The innermost stage of a forklift mast has two upright channel rails, 448 mm apart over their backs, with rear flanges 44.45 mm wide. This part joins them low down, across the flanges' rear faces, and carries a horizontal shelf on its top edge. Take those rear faces as datum. Two lift chains pull the shelf up with 9 kN each, 56 mm behind the datum and 100 mm either side of the middle. A lift ram's foot presses it down with 16.6 kN at mid-width, 91 mm in front. Chain fittings leave 40 mm of room behind the datum, and the next stage's tie comes up to 93 mm below the shelf. One is needed for each of 120 trucks a year.

Chains pull behind the datum and the ram presses in front of it, between the rails, so the part is twisted as well as bent. That asks for thickness: 25.4 mm of the 40 available, in plasma-cut S355.

It is 80 mm high, which leaves 13 mm to the tie below. Taken alone, without help from the shelf, it sees a twist of 16.6 x 0.104 + 18 x 0.043 = 2.5 kN m about its own middle. Half goes to each rail and gives about 90 MPa in shear. Bending at mid-width is at most 9 kN x 100 mm, or 33 MPa.

At 436 mm it ends 6 mm short of each rail's back and laps 38 mm over each flange. The step leaves room for a fillet weld at the ends. The straight top edge gives the shelf a long seam. There are no holes, since everything that joins it is welded, and a flat bar shape keeps it quick to cut.

CAD program (CadQuery, mm):

```python
"""Inner foot tie, drawn flat: y runs up from its lower edge, and z runs rearward from the datum."""

import cadquery as cq

T25 = 25.4
STAGE_PITCH = 48
OUTER_X = 320
INNER_X = OUTER_X - 2 * STAGE_PITCH

x = INNER_X - 6
height = 80
thickness = T25

result = (
    cq.Workplane("XY")
    .box(2 * x, height, thickness, centered=(True, False, False))
    .edges("|Z")
    .fillet(3)
)
```
